A rectangular welded frame runs under two overhead rails and carries a lifting axis. If one rail's end stop is met before the other, the frame tries to rack. We need the diagonal member for its two rear corners.

- It joins two tubes that meet at 90 degrees. Both are 80 mm high, in S235 with a 2 mm wall, and their inner faces meet at the corner, which is the datum.
- Its centreline meets each face 150 mm from the corner, at mid-height.
- On one of the two tubes, the face of another beam, already welded on, begins 180 mm from the corner. The member must stay clear of it.
- Load: 10 kN along its length, in push or pull.
- Indoors, in grinding dust.
- 20 a year.

Equal legs of 150 mm call for a straight member at 45 degrees, 150 × √2 = 212 mm long on its centreline. I saw it from 60 × 30 × 2 rectangular tube in S235, standing 60 mm high, and mitre both ends at 45 degrees, so it needs no end plates and is welded straight to the two faces.

The width is settled by the neighbouring beam. Cut at 45 degrees, a 30 mm wide tube covers 42.4 mm of the face and ends 171.2 mm from the corner, 8.8 mm short of the beam, which leaves room for both welds. A 40 mm tube would end only 1.7 mm short. The beam's own fillet weld, with a leg of 2 to 3 mm, stands in that gap, and the brace would not seat. A 50 mm tube would run into the beam itself. At 60 mm high the brace also sits inside the 80 mm faces, with 10 mm above and below for the weld.

The section has about 334 mm², so 10 kN gives 30 MPa. At this length buckling plays no part. The weak place is the frame tube's 2 mm wall, which the brace pushes in or pulls out. It yields at 235 × 2² / ((1 − β) × sin 45°) × (2η / sin 45° + 4√(1 − β)), where β is the brace's height and η its width, each over the face's 80 mm. With the tube standing 60 mm high and 30 mm wide that is 16.3 kN, 1.63 times the load. A 40 × 40 tube would reach 11.3 kN, only 1.13 times the load.

Both ends close against the frame tubes, and the brace is powder coated with the frame.

CAD program (FreeCAD, mm):

```python
"""Knee brace.

It lies along z, with y vertical. The origin is the middle of one cut end, 150 from the frame's corner; the corner lies on the side of -x, where the brace is shorter.
"""

import math
import FreeCAD as App
import Part
from FreeCAD import Vector

BRACE_W, BRACE_H, BRACE_WALL, BRACE_LEG = 30, 60, 2, 150
BRACE_L = BRACE_LEG * math.sqrt(2)


def rounded_bar(w, h, radius, z, length):
    """A solid bar along z from height z, with its long edges rounded."""
    bar = Part.makeBox(w, h, length, Vector(-w / 2, -h / 2, z))
    return bar.makeFillet(radius, [e for e in bar.Edges if e.BoundBox.ZLength > length / 2])


def tube(w, h, wall, length, start=0, end=0):
    """A hollow section along z, w along x, with mitres at its ends."""
    outer = rounded_bar(w, h, 2 * wall, -w, length + 2 * w)
    inner = rounded_bar(w - 2 * wall, h - 2 * wall, wall, -w, length + 2 * w)
    start_rise = w * math.tan(math.radians(start))
    end_rise = w * math.tan(math.radians(end))
    side = Part.makePolygon([
        Vector(-w, -h, -start_rise),
        Vector(w, -h, start_rise),
        Vector(w, -h, length + end_rise),
        Vector(-w, -h, length - end_rise),
        Vector(-w, -h, -start_rise),
    ])
    mitred = Part.Face(side).extrude(Vector(0, 2 * h, 0))
    return outer.cut(inner).common(mitred)


def make_knee_brace():
    return tube(BRACE_W, BRACE_H, BRACE_WALL, BRACE_L, -45, 45)


result = make_knee_brace()
Part.show(result)
```
